- Keeps fingers out of a small belt drive from below and from the sides, and catches belt dust
- Datum: spindle axis, x toward the motor; heights from the line of the fixing threads (mm)
- Fixes to a bracket that spans x=-32 to 108 and y=±32: M3 threads in both long sides at x=-20 and 56, in an edge 6 high
- Inside it turn a pulley flange, 61 across about the axis and down to -26.5, and the motor's shaft at x=85, down to -31.5
- The motor's body can slide out to x=108.2
- Room below: down to -45
- No load but a push by hand
- Comes off for belt service; clean, dry air
- 150 a year

A tray open at the top encloses the drive in one piece. At 150 a year a laser-cut flat with four folded walls needs no tool of its own, and 5052 takes a 1.5 inside radius in 1.5 sheet.

The long walls stand 64 apart inside, flat against the bracket's sides, where four M3 screws hold them through 3.6 holes. This leaves 1.5 beside the pulley flange. The end walls have 0.5 of play to the bracket, so the motor's body stays clear even when it is drawn right out.

The floor's inner face lies at -33.5, 2 below the shaft's end. The tray is 40 high, so its rim ends 2 above the bracket's edge.

At each corner a relief reaches 0.5 past the bends, so the sheet does not tear there. Above the reliefs the walls close the corners but for gaps of 0.4, which need no welding.

CAD program (CadQuery, mm):

```python
"""Belt guard. A folded tray that keeps fingers out and catches belt dust

The origin is on the spindle's axis at the floor's underside, 35 below the line of the fixing threads.
The levels (_Z) count from a height 74 above that line.
"""

import cadquery as cq

BASE_T = 19
DECK_T = 12
DECK_Z = -BASE_T - DECK_T
LOWER_Z = -74
SPACER_H = 3
NUT_H = 5
SPACER_Z = LOWER_Z - SPACER_H
TAIL_Z = SPACER_Z - NUT_H - 1
BELT_OVERHANG = 9
PULLEY_W = 7
PULLEY_HUB_H = 7
DISC_T = 1
DISC_Z = TAIL_Z - DISC_T
PULLEY_Z = DISC_Z - PULLEY_HUB_H - PULLEY_W
SHAFT_L = 20
BRACKET_BACK = -32
BRACKET_END = 108
BRACKET_W = 64
BRACKET_T = 6
POST_L = 40
BRACKET_TOP_Z = DECK_Z - POST_L
BRACKET_Z = BRACKET_TOP_Z - BRACKET_T
MOTOR_Z = PULLEY_Z + PULLEY_W / 2 + BELT_OVERHANG
GUARD_T, GUARD_R, GUARD_H, GUARD_PLAY, GUARD_SCREWS_X = 1.5, 1.5, 40, 0.5, (-20, 56)
GUARD_RELIEF, GUARD_GAP, GUARD_HOLE = 0.5, 0.3, 3.6  # corner reliefs reach past the bends; walls end short of each other
SHAFT_END_PLAY = 2
GUARD_Z = MOTOR_Z - SHAFT_L - SHAFT_END_PLAY - GUARD_T
GUARD_SCREWS_H = BRACKET_Z + BRACKET_T / 2 - GUARD_Z


def channel(plane, start, end, height):
    """The section of a folded channel between its walls' inner faces."""
    outer = GUARD_R + GUARD_T
    return (
        plane.moveTo(start - GUARD_T, height)
        .vLineTo(outer)
        .tangentArcPoint((outer, -outer))
        .hLineTo(end - GUARD_R)
        .tangentArcPoint((outer, outer))
        .vLineTo(height)
        .hLineTo(end)
        .vLineTo(outer)
        .tangentArcPoint((-GUARD_R, -GUARD_R))
        .hLineTo(start + GUARD_R)
        .tangentArcPoint((-GUARD_R, GUARD_R))
        .vLineTo(height)
        .close()
    )


back, end, half = BRACKET_BACK - GUARD_PLAY, BRACKET_END + GUARD_PLAY, BRACKET_W / 2
relief = GUARD_R + GUARD_RELIEF
length, width = end - back, 2 * half

sides = channel(cq.Workplane("YZ", origin=(back + relief, 0, 0)), -half, half, GUARD_H).extrude(length - 2 * relief)
ends = channel(cq.Workplane("XZ"), back, end, GUARD_H).extrude(half - relief, both=True)

# above the reliefs the walls close the corners
wall_h = GUARD_H - GUARD_T - relief
base = cq.Workplane("XY", origin=((back + end) / 2, 0, GUARD_T + relief))
walls = (
    base.rect(length - 2 * GUARD_GAP, width + 2 * GUARD_T).extrude(wall_h)
    .union(base.rect(length + 2 * GUARD_T, width - 2 * GUARD_GAP).extrude(wall_h))
    .cut(base.rect(length, width).extrude(wall_h))
)

screws = (
    cq.Workplane("XZ", origin=(0, 0, GUARD_SCREWS_H))
    .pushPoints([(x, 0) for x in GUARD_SCREWS_X])
    .circle(GUARD_HOLE / 2)
    .extrude(half + GUARD_T, both=True)
)

result = sides.union(ends).union(walls).cut(screws)
```
